On the outer side of each thigh tube of a leg exerciser, a short link needs a pivot. The tube is steel, 16 mm across. Measured outward from its axis, the link's faces lie at 11.5 and 16.5 mm, and its plain bush has a 10 mm bore. The link swings slowly for hours at a time and loads the pivot sideways with about 250 N. It must come off for service, and nothing should stand out further than 22 mm, near the patient's clothing. Yearly need: 3,000.

A slow swing under 250 N asks little of the steel, so welding and retention decide the shape. It is turned from mild steel bar, because journal, shoulder and groove are all round one axis.

The foot is 13 mm across and milled to a saddle that sits 1.8 mm down round the 16 mm tube. That sets the stud square on the tube and leaves a small open groove at its flanks for the weld. The shoulder ends at 11.4 mm, so the link has 0.1 mm of play there.

The journal is 9.96 mm for the 10 mm bush. A groove of 9.6 mm starts at 16.6 mm, just past the link, and takes a standard shaft ring that comes off with pliers. The stud ends at 19 mm. A 6 mm bore runs through it. At the shoulder the stress is 250 × 2.6 / 84 = 8 MPa. It is chromed together with the tube after welding.

The part in CadQuery (millimetres):

```python
"""Thigh stud."""

import cadquery as cq

THIGH_D = 16
KNOB_STUD = 6
SHORT_X = 11.5
SHORT_T = 5
STUD_D = 13
STUD_JOURNAL = 10
THIGH_STUD_END = 19


def turned(*profile):
    """A body of revolution about z, from (radius, z) corners."""
    return cq.Workplane("XZ").polyline(profile).close().revolve(360, (0, 0), (0, 1))


STUD_SADDLE, STUD_GROOVE = 1.8, (9.6, SHORT_X + SHORT_T + 0.1, 1.1)  # for a DIN 471 ring: diameter, start and width


def groove(r, d, start, width):
    """The four corners of a groove in a shaft of radius r."""
    return [(r, start), (d / 2, start), (d / 2, start + width), (r, start + width)]


def stud_profile(tube_d, end):
    r, foot, shoulder = STUD_JOURNAL / 2 - 0.02, tube_d / 2 - STUD_SADDLE, SHORT_X - 0.1
    return [(0, foot), (STUD_D / 2, foot), (STUD_D / 2, shoulder), (r, shoulder), *groove(r, *STUD_GROOVE), (r, end - 0.4), (r - 0.4, end), (0, end)]


tube_d = THIGH_D
end = THIGH_STUD_END

result = (
    turned(*stud_profile(tube_d, end))
    .cut(cq.Workplane("XY").circle(KNOB_STUD / 2).extrude(end))
    .cut(cq.Workplane("YZ").circle(tube_d / 2).extrude(STUD_D, both=True))
)
```
